A trolley inside a robot arm pulls the moving end of a cable chain. This part carries the pull from the trolley up to the chain's bracket.

- It stands on the trolley's flat top, and an 8 mm bracket plate lies on its upper end. The two faces are 204.5 mm apart.
- At each end two M6 screws, 22 mm apart along the travel, come through the neighbour. The lower ones enter by 10 mm, the upper by 12.
- From the middle between the screws, a motor plate begins 25 mm ahead, and comes up to 3 mm nearer when its belt is tightened. The trolley ends 33 mm behind. To one side there is 26 mm before the fixed shelf under the chain, and 45 mm before a sensor target.
- The chain pulls with up to 50 N along the travel, both ways, thousands of times a day. Its middle runs 50 mm from the post's middle, on the shelf's side, and 21 mm above the post's upper end.
- Every gram on the trolley has to be accelerated.
- 40 a year.

The pull always acts along the travel, so the post should be deep in that direction and slim across it. Flat bar of 40 x 20 mm in 6061 does this as it comes, and weighs under half a kilogram. It is sawn to 204.5 mm and tapped at both ends.

Fifty newtons at the top bends the post by about 0.02 mm. The joint matters more than the bar. The chain pulls 225.5 mm above the foot, so the moment there is about 11.3 N·m. The screws stand 22 mm apart along the travel, so it adds about 510 N to one M6, which is little beside a preload of several kilonewtons. The chain also runs 50 mm to the side, and twists the foot with 2.5 N·m. That is about 115 N across each screw, and the friction of the clamped joint holds it.

The 40 mm depth leaves 5 mm to the motor plate, or 2 mm with the plate at the end of its slots, and 13 mm to the trolley's end. Both ends have the same pair of threads, 14 mm deep, so the post can't be fitted upside down.

The model, in FreeCAD:

```python
"""Driver post, about its middle: x runs along the travel, and the trolley's top lies half the height below the origin."""

import FreeCAD as App
import Part
from FreeCAD import Vector

Z = Vector(0, 0, 1)
SIDES = (-1, 1)


def grid(xs, ys):
    return [(x, y) for x in xs for y in ys]


def row(count, pitch, middle=0):
    return [middle + (k - (count - 1) / 2) * pitch for k in range(count)]


PITCH = {3: 0.5, 4: 0.7, 5: 0.8, 6: 1, 8: 1.25, 10: 1.5, 12: 1.75, 16: 2, 18: 1}
TAP_DRILL = {3: 2.5, 4: 3.3, 5: 4.2, 6: 5, 8: 6.8, 10: 8.5, 12: 10.2, 16: 14, 18: 17}
SKIM = 0.5  # ground off a plate where rails or their blocks seat
BLOCK = {35: (55, 7.5, 70, 112, 80, 50, 12), 25: (40, 5.5, 48, 84, 58, 35, 8)}
FLOOR_Z = 3
FLOOR_T = 12
FLOOR_TOP = FLOOR_Z + FLOOR_T
RAIL_SEAT_Z = FLOOR_TOP - SKIM
TROLLEY_Z, TROLLEY_T = RAIL_SEAT_Z + BLOCK[25][0], 15
TROLLEY_TOP = TROLLEY_Z + TROLLEY_T
DRAG_H = 26
DRAG_R = 55
DRAG_Z = 185
DRIVER_POST = (40, 20)
DRIVER_SCREWS = grid(row(2, 22), [0])
DRIVER_T = 8
DRIVER_TOP = DRAG_Z + 2 * DRAG_R - DRAG_H / 2
DRIVER_H = DRIVER_TOP - DRIVER_T - TROLLEY_TOP


def drilled(shape, points, normal, diameter, depth):
    holes = [Part.makeCylinder(diameter / 2, depth, p, -normal) for p in points]
    return shape.cut(holes)


def tapped(shape, points, normal, size, depth):
    """Blind threads, drilled three pitches deeper."""
    shape = drilled(shape, points, normal, size, depth)
    return drilled(shape, points, normal, TAP_DRILL[size], depth + 3 * PITCH[size])


post = Part.makeBox(
    *DRIVER_POST, DRIVER_H, Vector(-DRIVER_POST[0] / 2, -DRIVER_POST[1] / 2, -DRIVER_H / 2)
)
for end in SIDES:
    screws = [Vector(x, y, end * DRIVER_H / 2) for x, y in DRIVER_SCREWS]
    post = tapped(post, screws, Z * end, 6, 14)

result = post
Part.show(result)
```
